This piece closes the body behind a pool cleaner's track and holds a split bearing housing together. One design serves both sides: 60,000 a year.

Datum: the cleaner's middle at floor level; x outward, y rearward, z up, in mm.

- It lies between the chassis wall at x = 178 and the track guard's seat at x = 180.4, which keeps it in place.
- Through it pass two axle roots, 11.8 across (y ±59, z 39.5); the split housing, 30.5 across (y 0, z 110); a post, 8.2 (z 55); and a guard peg, 9.6 (z 78).
- The cover above has an arched opening: sides at y ±55.3 up to z 101, then sloping to y ±19 at z 135.
- A gearbox, y ±51.2, stands inboard of x = 174.6 on a deck at z 64. Only the boss of one screw reaches out to x = 177.9, at z 96 to 113; it is at y -24 on one side of the cleaner and y 24 on the other.
- The wheels' hubs, 30 across, start at x = 181.2. The track starts at x = 182; its top is at z 131.
- The belt pulls the housing down with about 30 N.
- Sand, sun and pool water surround it.

One plate can do both jobs if it slides over everything that sticks out of the side. It is moulded in ASA with mostly 2.2 mm walls, and is the same front to rear, so it fits either side.

The plate fills x = 178.2 to 180.4, where the guard traps it without screws of its own. Its 30.75 mm hole rings the split housing and keeps the halves together; the axle and post holes have 0.3 mm of play. Chamfers of 0.8 mm on the inner side lead these in.

Round the top, an arched rim reaches inward, 3 mm behind the plate at the crown and to 4.5 mm under the cover's skin at the sides, so the opening shows no gap. Another lip runs outward to the cover's surface, about 2 mm above the tread, which lets grit pass. Below z = 70 the arch is open for the gearbox. Round aprons of 31 mm radius spread behind the wheels.

The model, in FreeCAD:

```python
"""Side frame. Closes the cover's arch behind the track, and holds the split housing together."""

import math

import FreeCAD as App
import Part
from FreeCAD import Vector

THIN = 2.2  # this plate, and the wall of the split housing
LEAST_DRAFT = 0.6  # tall ribs, bores and seams
PLAY = 0.25  # running fits between moulded pieces, on the diameter
SEAM = 0.2
AXIS_Z = 110  # axis of the split housing, where its halves meet
WHEEL_Y, WHEEL_Z = 59, 39.5  # the wheels' axles
BEARING_D = 26
SEAT_R = BEARING_D / 2 + 0.05
BODY = {
    150: [(0, 83), (60, 77), (116, 66), (146, 56), (165, 46), (177, 33), (184, 17), (186, 0)],
    133: [(0, 96), (60, 94.5), (116, 90), (150, 82), (170, 73), (183, 59), (189, 34), (191, 0)],
    99: [(0, 92), (60, 90), (116, 85), (144, 77), (161, 68), (172, 55), (177, 32), (178, 0)],
    80: [(0, 84), (59, 82), (113, 77), (136, 70), (149, 62), (158, 50), (162, 30), (163, 0)],
    64: [(0, 70), (55, 68), (102, 64), (119, 59), (128, 52), (133, 43), (135, 26), (136, 0)],
}
ARCH = [(55, 64.4), (55, 101), (19, 134.7)]  # right half (y, z) of the side frame; 2 mm over the tread, it lets grit pass but no tooth jump
SIDE_X = 178  # outer face of the side walls
GUARD_SCREW_Z = 55
GUARD_PEG_Z = 78
APRON_R, APRON_Z, APRON_Y = 31, 62.5, 51.3  # the side frame, behind each wheel
ARCH_TUCK = 4.5  # its rim ends so far under the skin at the sides; at the crown, 3 mm behind the plate
SIDES = (1, -1)
X_DIR = Vector(1, 0, 0)


def slope(degrees):
    return math.tan(math.radians(degrees))


def both_sides(half):
    """A symmetric outline from its right half."""
    return [*half, *((-u, v) for u, v in reversed(half) if u)]


def polygon(x, points, r, inset=0.0):
    """A wire at x from anticlockwise (y, z) points, its corners rounded by r, then offset inward."""
    corners = [Vector(x, y, z) for y, z in points]
    arcs = []
    for k, corner in enumerate(corners):
        before = (corner - corners[k - 1]).normalize().cross(X_DIR)
        after = (corners[(k + 1) % len(corners)] - corner).normalize().cross(X_DIR)
        centre = corner - (before + after) * (r / (1 + before.dot(after)))
        middle = (before + after).normalize()
        arcs.append([centre + way * (r - inset) for way in (before, middle, after)])
    edges = []
    for arc, following in zip(arcs, [*arcs[1:], arcs[0]]):
        edges.append(Part.Arc(*arc).toShape())
        edges.append(Part.LineSegment(arc[2], following[0]).toShape())
    return Part.Wire(edges)


def smooth(z, points):
    """A closed spline with a knot at each point, so that outlines of one family loft evenly."""
    curve = Part.BSplineCurve()
    curve.interpolate(
        Points=[Vector(x, y, z) for x, y in points],
        PeriodicFlag=True,
        Parameters=[float(k) for k in range(len(points) + 1)],
    )
    return Part.Wire([curve.toShape()])


def moved_in(ring, by):
    """The points of an anticlockwise ring, moved inward; by is one distance, or one for each point."""
    out = []
    for k, (x, y) in enumerate(ring):
        here = Vector(x, y, 0)
        before = here - Vector(*ring[k - 1], 0)
        after = Vector(*ring[(k + 1) % len(ring)], 0) - here
        along = (before.normalize() + after.normalize()).normalize()
        step = by[k] if isinstance(by, list) else by
        out.append((x - along.y * step, y + along.x * step))
    return out


def whole_ring(quarter):
    """An anticlockwise ring from the quarter that runs from the Y axis to the X axis."""
    upper = [*reversed(quarter), *((-x, y) for x, y in quarter[1:])]
    return [*upper, *((x, -y) for x, y in reversed(upper[1:-1]))]


def skin(inset=0.0):
    """The body as one solid, inset by a wall: chamfered crest, flank, and a rounded chin."""
    top, crease, waist, chin, foot = BODY
    rings = {z: whole_ring(quarter) for z, quarter in BODY.items()}

    def section(z, other, lift):
        steep = [inset * math.hypot(1, math.dist(a, b) / (z - other)) for a, b in zip(rings[z], rings[other])]
        return smooth(z + lift * inset, moved_in(rings[z], steep))

    sections = [section(top, crease, 0), section(crease, waist, -0.4), section(waist, crease, 0.15), section(chin, waist, 0.3), section(foot, chin, -0.1)]
    upper = Part.makeLoft(sections[:3], True, True)
    lower = Part.makeLoft(sections[2:], True, False, False, 8)
    return upper.fuse(lower)


def arch(x, inset=0.0):
    """The side frame's section at x; it narrows outward."""
    return polygon(x, moved_in(both_sides(ARCH), inset + (x - SIDE_X) * slope(LEAST_DRAFT)), 9 - inset)


def arch_gap():
    """The side frame is open below, where the gearbox stands on the deck."""
    x, length = SIDE_X + SEAM, 60
    wide = APRON_Y + length * slope(LEAST_DRAFT)
    outline = Part.makePolygon([
        Vector(x, -APRON_Y, 55),
        Vector(x, APRON_Y, 55),
        Vector(x - length, wide, 55),
        Vector(x - length, -wide, 55),
        Vector(x, -APRON_Y, 55),
    ])
    return Part.Face(outline).extrude(Vector(0, 0, 15))


face = SIDE_X + SEAM + THIN
back = face - THIN

# the rim in front of the plate, up to the skin
inner = moved_in(both_sides(ARCH), 1.7)
depth = 195 - (face - 2)
soffit = Part.makeLoft([arch(face), arch(195)], True, True)
soffit = soffit.cut(Part.makeLoft([polygon(195, inner, 7), polygon(face - 2, inner, 7, depth * slope(LEAST_DRAFT))], True, True))
soffit = soffit.common(skin())

part = Part.makeLoft([arch(125), arch(face)], True, True)
part = part.cut(Part.makeLoft([arch(124, THIN), arch(back, THIN)], True, True))
part = part.cut(arch_gap())
hidden = skin(ARCH_TUCK).cut(Part.makeBox(20, 140, 110, Vector(back - 3, -70, 50)))
part = part.cut(hidden)

axles = [(way * WHEEL_Y, WHEEL_Z) for way in SIDES]
below = Part.makeBox(THIN, 200, APRON_Z, Vector(back, -100, 0))
apron = [Part.makeCylinder(APRON_R, THIN, Vector(back, y, z), X_DIR).common(below) for y, z in axles]
apron.append(Part.makeBox(THIN, 2 * APRON_Y, 68 - 21, Vector(back, -APRON_Y, 21)))
part = part.multiFuse([soffit, *apron]).removeSplitter()

for spots, d in ((axles, 12.1), ([(0, AXIS_Z)], 2 * (SEAT_R + THIN) + PLAY), ([(0, GUARD_SCREW_Z)], 8.5)):
    for y, z in spots:
        start = Vector(back, y, z)
        part = part.cut(Part.makeCylinder(d / 2, THIN, start, X_DIR))
        part = part.cut(Part.makeCone(d / 2 + 0.8, d / 2 - 0.8, 1.6, start, X_DIR))
part = part.cut(Part.makeCylinder(9.9 / 2, THIN, Vector(back, 0, GUARD_PEG_Z), X_DIR))

result = part
Part.show(result)
```
